Two holes are pierced sideways through the wall of a formed shell while it sits on a hardened steel post. Each hole needs a replaceable lower cutting edge, set into the post. One design must serve both.

- Punch: 6 mm diameter, moving horizontally. Sheet: 2 mm stainless, 390 N/mm² in shear, so π x 6 x 2 x 390 = 14.7 kN.
- The edge lies in the post's surface, which leans back from upright by about 9.6° at one hole and 8° at the other. It must not turn out of that position. The surface is round about a level axis 14 mm below the punch. At the first hole it is a cylinder with a radius of 84 mm. At the other it is a cone that slopes at 30° to the axis, with a radius of 86.5 mm at the hole, and the punch there is turned 30° in plan to meet it squarely.
- Behind the seat a 10 mm passage carries the slugs away, and admits a drift to push the worn piece out.
- A vertical slug hole crosses this passage. The post is solid for 19 mm behind its surface.
- Drawing oil is present.
- Two are needed a year.

Since the edge wears and the post should not, each hole gets a pressed-in button of D2. It is turned, hardened and ground, 13 mm in diameter and 16 mm long, which leaves 3 mm of post before the slug hole.

The bore is 6.3 mm, or 0.15 mm a side around the punch. It stays straight for about 4 mm and then widens to 7.3 mm, so slugs come free and pass on into the 10 mm passage.

The face leans at 9°, between the two walls' angles, so one button suits both. The wall is round, so the rim of a flat face would stand proud of the post, at the first hole by up to √(84² - 14²) - √(84² - 20.5²) - 6.5 x tan 9° = 0.34 mm, and mark the shell. The face is therefore a dome with a radius of 45 mm, turned and ground with the button tilted by 9°. At the upper rim the dome has fallen back 1.53 mm from its middle, and the first wall only 1.37 mm. At the lower rim it stands out 0.55 mm, and the other wall 0.70 mm. So it stays below both walls, and a new button needs no grinding beside the finished post. The cutting edge lies at most 0.16 mm below the wall, so the sheet can dish by no more than that round the hole. The rim, where nothing is cut, lies less than 0.7 mm below. As a slanted face must not turn, a groove along the side takes a 4 mm dowel that stands in the seat's wall and bites 1 mm into the button.

The foot rests on the shoulder round the passage. 14.7 kN on a ring from 10 to 12 mm is about 425 MPa, which hardened D2 bears. A slight lead at the foot starts the button straight in its seat.

The part in FreeCAD (millimetres):

```python
"""Side button. Its face leans back with the post's flank, and is domed to stay below it.

The origin lies where the bore's axis meets the face. In the die, z points level out of the post, toward the punch, and y points up.
"""

import FreeCAD as App
import Part
from FreeCAD import Vector
from math import radians, tan

DRILL_POINT = 20  # slope of the cone that a 140 degree drill leaves
PRESS_FIT = 0.03
SIDE_BUTTON_D, SIDE_BUTTON_LENGTH, SIDE_BUTTON_BORE, SIDE_BUTTON_LAND = 13, 16, 6.3, 4
BUTTON_RELIEF, BUTTON_LEAD, SIDE_BUTTON_SLANT = 0.5, (0.5, 2), 9
SIDE_BUTTON_DOME = 45  # radius of the face, which keeps its rim below the post's round walls
KEY_D = 4
KEY_BITE = 1
KEY_PLAY = 0.02

key_x = (SIDE_BUTTON_D + KEY_D) / 2 - KEY_BITE
slope = tan(radians(SIDE_BUTTON_SLANT))
rise = SIDE_BUTTON_D * slope  # the blank's top, clear of the dome
dome_centre = Vector(0, -slope, -1).normalize() * SIDE_BUTTON_DOME


def outline(points):
    return Part.Face(Part.makePolygon(points + points[:1]))


def turn_profile(points):
    profile = outline([Vector(r, 0, z) for r, z in points])
    return profile.revolve(Vector(0, 0, 0), Vector(0, 0, 1), 360)


def button_section(top=0):
    r, bore, foot = (SIDE_BUTTON_D + PRESS_FIT) / 2, SIDE_BUTTON_BORE / 2, -SIDE_BUTTON_LENGTH
    lead, lead_l = BUTTON_LEAD
    wide, cone = bore + BUTTON_RELIEF, -SIDE_BUTTON_LAND - BUTTON_RELIEF * tan(radians(DRILL_POINT))
    return [(bore, top), (bore, -SIDE_BUTTON_LAND), (wide, cone), (wide, foot), (r - lead, foot), (r, foot + lead_l), (r, top)]


p = turn_profile(button_section(rise))
p = p.common(Part.makeSphere(SIDE_BUTTON_DOME, dome_centre))
key_groove = Part.makeCylinder(
    (KEY_D + KEY_PLAY) / 2, 2 * SIDE_BUTTON_LENGTH, Vector(key_x, 0, -SIDE_BUTTON_LENGTH)
)
p = p.cut(key_groove)

result = p.removeSplitter()
Part.show(result)
```
